The spool of a baitcasting reel must hold 150 m of 0.35 mm line, take a 60 N pull and 0.95 N m, and spin freely in casts at about 11,000 rpm; 40,000 are needed a year, for wet use. Measured along its axis from the middle, it runs in two dished frame rings, whose 38.6 mm bore lies between 16.0 and 17.2 mm on each side, but reaches out to 18.7 mm at the front, and where line must not slip past, and on two 4 x 10 x 4 mm ball bearings at 5.6 to 9.6 mm on the drive side and 6.6 to 10.6 mm on the other. On the drive side it holds a 10.55 mm knurled coupling from 9.7 mm outward and clears a 12.4 mm brake hub from 13.6 mm and brake blocks from 14.9 mm; on the other, a gear with a 10.08 mm hub and two 1.48 mm pegs, 1.2 mm long at a 6.8 mm radius, seats at 14.6 mm.

Low inertia and true bearing seats decide this part: it is turned from 6061-T6 aluminium and anodised black, with the seats masked.

The barrel is 14 mm across, which leaves 2 mm of wall round a 10 mm through bore. Filled to 1.5 mm below the rim, the spool takes π(17.5² − 7²) x 26.6 / 0.35² = 175 m. The flanges lean outward, from 24.6 mm apart at the barrel to 32 at the edge.

Each flange ends in a thin rim, 38 mm across and 0.8 mm thick, that reaches 18.2 mm from the middle. It runs inside the ring with 0.3 mm all round, less than the line's thickness. Behind the rims the ends are dished to 14.6 mm, which gives the brake its room.

On the drive side a 10.5 mm counterbore grips the coupling, and a 12.8 mm recess clears the brake hub. Two 1.6 mm holes in the other end take the gear's pegs.

The model, in FreeCAD:

```python
"""Spool."""

import FreeCAD as App
import Part
from FreeCAD import Vector

SPOOL_D, SPOOL_HALF, FLANGE_X, RIM_T, CORE_D, CORE_HALF, DISH_X, DISH_R = 38, 18.2, 16, 0.8, 14, 12.3, 14.6, 15  # its rims run inside the rings
BEARING_OD = 10
PEG_D = 1.6
PEG_R = 6.8
PEG_L = 1.2
COUPLING_D = 10.5
COUPLING_X = 9.7
CARRIER_D = 12.4
CARRIER_X = 13.6

rim = SPOOL_D / 2
half = [(CORE_D / 2, CORE_HALF), (DISH_R + 1.5, DISH_X - 0.8), (rim, FLANGE_X), (rim, SPOOL_HALF), (rim - RIM_T, SPOOL_HALF), (rim - RIM_T, FLANGE_X + RIM_T),
        (DISH_R, DISH_X), (BEARING_OD / 2, DISH_X)]
points = [Vector(r, 0, z) for r, z in half + [(r, -z) for r, z in half[::-1]]]
profile = Part.Face(Part.makePolygon(points + points[:1]))
spool = profile.revolve(Vector(0, 0, 0), Vector(0, 0, 1), 360)
edges = [
    e for e in spool.Edges
    if isinstance(e.Curve, Part.Circle) and round(e.Curve.Radius, 3) in (CORE_D / 2, DISH_R + 1.5)
]
spool = spool.makeFillet(2, edges)

coupling = Part.makeCylinder(COUPLING_D / 2, CARRIER_X - COUPLING_X, Vector(0, 0, COUPLING_X))
carrier = Part.makeCylinder((CARRIER_D + 0.4) / 2, DISH_X - CARRIER_X, Vector(0, 0, CARRIER_X))
pegs = [Part.makeCylinder(PEG_D / 2, PEG_L + 0.1, Vector(x, 0, -DISH_X)) for x in (PEG_R, -PEG_R)]

result = spool.cut(coupling).cut(carrier).cut(pegs)
Part.show(result)
```
